Spilt disinfectant leaves a robot's tank well by a spout. This part carries it across an open slot, in which a laser scanner looks round, to a drain hose below.

Heights are measured down from the well's underside; everything is on one vertical axis, 131 mm from the scanner's.

- Spout: 10 mm outside, ending at 17 mm. It comes down from above at assembly and may be 0.8 mm off centre.
- Deck plate: from 0 to 4.8 mm, with a 16 mm hole.
- Cover: from 43.8 to 46.5 mm, with a 16 mm hole.
- Steel top plate: from 46.5 to 52.8 mm. The part is fixed here, in a hole drilled to suit.
- PVC hose: 12 mm outside, to be joined tight at the lower end, 20 mm deep.
- A post behind it blocks the scanner's view already, so a part up to 25 mm wide here takes away no more of it.
- No pressure. 500 a year.

The hose sets the bore: 12 mm, so that it can be cemented inside. The same bore leaves 1 mm round the spout, more than the 0.8 mm it may be off, so the well can be lowered blind. No seal is needed there, as the liquid only falls.

ABS tube of 14 × 1 mm is a plain extrusion that bonds to PVC with solvent cement. It passes the 16 mm holes with 1 mm all round and is well inside the 25 mm that the post blocks already.

It is sawn to 66.8 mm. The top ends 1 mm under the well, which must not rest on it, and overlaps the spout by 16 mm. The bottom reaches 15 mm below the top plate, so the hose can be pushed in its full 20 mm and still ends far below the spout.

CAD program (CadQuery, mm):

```python
"""Down pipe. It takes the spout loosely, and leads through the scanner's slot to the drain hose.
Z points up from its lower end, which lies 67.8 mm below the well's underside."""

import cadquery as cq

PLATE_T = 4.76
DECK_Z = 375
DECK_FLOOR = DECK_Z + PLATE_T
DOWN_PIPE_D = 14
DOWN_PIPE_Z = 312
SPOUT_WALL = 1
DOWN_PIPE_L = DECK_FLOOR - 1 - DOWN_PIPE_Z
d = DOWN_PIPE_D
wall = SPOUT_WALL
length = DOWN_PIPE_L

result = (
    cq.Workplane("XY")
    .circle(d / 2)
    .circle(d / 2 - wall)
    .extrude(length)
)
```
